Children's fingers hold this piece while cranking a small toy, and it must spin freely so that it does not rub the skin. It sits on a steel pin with a 3 mm shank. The shank runs 13 mm from a 6 mm boss on the crank to the underside of the pin's head, which is 4.8 mm wide and 1.1 mm high. The fingers may push with 20 N in any direction, and the head must not stand out where they can feel it. Indoor use, no lubrication, 50,000 pieces a year.

Free spinning needs play both ways. The bore is 3.25 mm at its tight end on the 3 mm shank, and the length held between boss and head is 12.5 mm against 13 mm, so the sleeve floats by 0.5 mm.

The sleeve is 14.5 mm long. Its outer 2 mm is a recess of 5.3 mm for the head. The head ends 14.1 mm from the boss, so a 14 mm sleeve that sits against the boss would leave it 0.1 mm proud, which a finger can just feel. A deeper recess alone would not help there, as it does not move the sleeve's end. With 14.5 mm, the head lies 0.4 to 0.9 mm below the end as the sleeve floats, and cannot be felt. The recess is 2 mm deep because 1.5 mm would hold 13 mm of sleeve between boss and head, and leave no float. The outside is 7.6 mm at that end, which leaves 1.15 mm of wall round the recess and about 1.8 mm at the crank's end.

It is moulded in ABS. The outside narrows by 1° a side towards the crank and the bore opens the same way, so both come off one half of the mould. The edge next to the crank is rounded to 0.6 mm.

The part in build123d (millimetres):

```python
"""Grip."""

from build123d import *

DRAFT = 1
BORE_DRAFT = 0.5
GRIP_D, GRIP_L, GRIP_BORE, GRIP_PLAY, GRIP_RECESS = 7.6, 14.5, 3.25, 0.25, 2
GRIP_HEAD_D = 4.8

with BuildPart() as grip:
    with BuildSketch(Plane.XY.offset(GRIP_L)):
        Circle(GRIP_D / 2)
    extrude(amount=-GRIP_L, taper=DRAFT)
    fillet(grip.edges().group_by(Axis.Z)[0], 0.6)
    with BuildSketch(Plane.XY.offset(GRIP_L - GRIP_RECESS)):
        Circle(GRIP_BORE / 2)
    extrude(amount=GRIP_RECESS - GRIP_L, taper=-BORE_DRAFT, mode=Mode.SUBTRACT)
    with Locations((0, 0, GRIP_L)):
        Hole(GRIP_HEAD_D / 2 + GRIP_PLAY, GRIP_RECESS)

result = grip.part
```
